A scissor lift's carriage rolls fore and aft on the chassis. This part is the track for its left roller.

Datum in mm: y forward from the drive axle, z from the roller's axis, x from the middle plane, with the left side negative.

- Roller: 32 across, x −157 to −166, its shaft's end at −170. Its centre travels y −219 to −176 and bears down with up to 1.6 kN. It must not lift by more than 1.
- Front support: a fixed 15 mm pin along x at y 160, z 0, ending at −179.
- Rear support: a flat bar 25 wide, its top at z −19, with an M6 thread at x −160, y −278.
- A moving leg reaches out to x −146. Frame posts begin at −182.
- Yearly need: 300. Dry, some grease.

The track hangs between a pin and a bar 438 apart, so it has to be a beam as well as a running surface. A channel folded from 3.04 mm S355 does both. It is laser cut, folded, reamed for the pin and zinc plated.

The roller runs on the lower flange. An upper flange, 0.8 above the roller, keeps it down. That flange is only 110 long, from y −252 to −142, because the roller's rim never leaves −235 to −160.

Ahead of it the section is an angle, 31 high. With the roller at y −176 the moment there is 113 N m. Nothing holds the angle sideways, so it bends askew, about its principal axes, and its modulus at the web's upper edge is only 490 mm³. That makes 113,000/490 = 231 MPa, or 65 % of the yield of 355, so it holds.

The web's outer face is at x −175, so the roller's shaft clears the web by 2. The flanges end at −150, 4 from the moving leg. One 6.6 hole takes the rear screw.

CAD program (FreeCAD, mm):

```python
"""Left lower rail. Track of the carriage's roller; z = 0 is the pins' axis, and x = 0 the web's outer face, 175.04 left of the middle plane."""

import FreeCAD as App
import Part
from FreeCAD import Vector
from math import sqrt

SHEET = 3.04
PLATE = 4.76
CLEAR = {3: 3.4, 4: 4.5, 5: 5.5, 6: 6.6, 8: 9}
RIGHT = Vector(1, 0, 0)
FORE = Vector(0, 1, 0)
UP = Vector(0, 0, 1)
DECK = 440
DECK_UNDER = DECK - PLATE
ROLLER = 32
PIN = 15
RISE = 196
HIGH_PIN = DECK_UNDER - SHEET - ROLLER / 2
LOW_PIN, PIVOT_Y = HIGH_PIN - RISE, 160
RAIL_TIP, RAIL_WEB, RAIL_H = 150, 172, ROLLER + 0.8 + 2 * SHEET
RAIL_OUT, RAIL_FOOT = RAIL_WEB + SHEET, LOW_PIN - ROLLER / 2 - SHEET
LOWER_RAIL_Y = (-291, 180)
TRACK_Y = (-252, -142)
BEARER_Y = -278
BEARER_SCREW_X = (123, 160)


def folded(tip, face, middle, t, y):
    """The section of a bent sheet: a flange with its outer face at z = face, and the web from there to middle."""
    into = 1 if middle > face else -1
    x, z = -2 * t, face + 2 * t * into  # centre of the bend

    def at(u, v):
        return Vector(u, y, v)

    def bend(r):
        k = r / sqrt(2)
        return Part.Arc(at(x, z - r * into), at(x + k, z - k * into), at(x + r, z)).toShape()

    return Part.Face(Part.Wire([
        Part.makeLine(at(tip, face), at(x, face)),
        bend(2 * t),
        Part.makeLine(at(0, z), at(0, middle)),
        Part.makeLine(at(0, middle), at(-t, middle)),
        Part.makeLine(at(-t, middle), at(-t, z)),
        bend(t),
        Part.makeLine(at(x, face + t * into), at(tip, face + t * into)),
        Part.makeLine(at(tip, face + t * into), at(tip, face)),
    ]))


def rail(foot, reach, top_flange, bottom_flange):
    """A channel that opens to the left: its web is at x = 0 and each flange has a length of its own."""
    tip, middle = RAIL_TIP - RAIL_OUT, foot + RAIL_H / 2
    web = Part.makeBox(SHEET, reach[1] - reach[0], RAIL_H - 4 * SHEET - 4,
                       Vector(-SHEET, reach[0], foot + 2 * SHEET + 2))
    flanges = []
    for aft, fore in top_flange:
        flanges.append(folded(tip, foot + RAIL_H, middle, SHEET, aft).extrude(FORE * (fore - aft)))
    for aft, fore in bottom_flange:
        flanges.append(folded(tip, foot, middle, SHEET, aft).extrude(FORE * (fore - aft)))
    return web.multiFuse(flanges).removeSplitter()


foot = RAIL_FOOT - LOW_PIN
p = rail(foot, LOWER_RAIL_Y, [TRACK_Y], [LOWER_RAIL_Y])
p = p.cut(Part.makeCylinder(PIN / 2, SHEET, Vector(-SHEET, PIVOT_Y, 0), RIGHT))
p = p.cut(Part.makeCylinder(CLEAR[6] / 2, RAIL_H, Vector(BEARER_SCREW_X[1] - RAIL_OUT, BEARER_Y, foot), UP))

# Turns the right-hand piece into the left-hand one.
result = p.mirror(Vector(0, 0, 0), RIGHT)
Part.show(result)
```
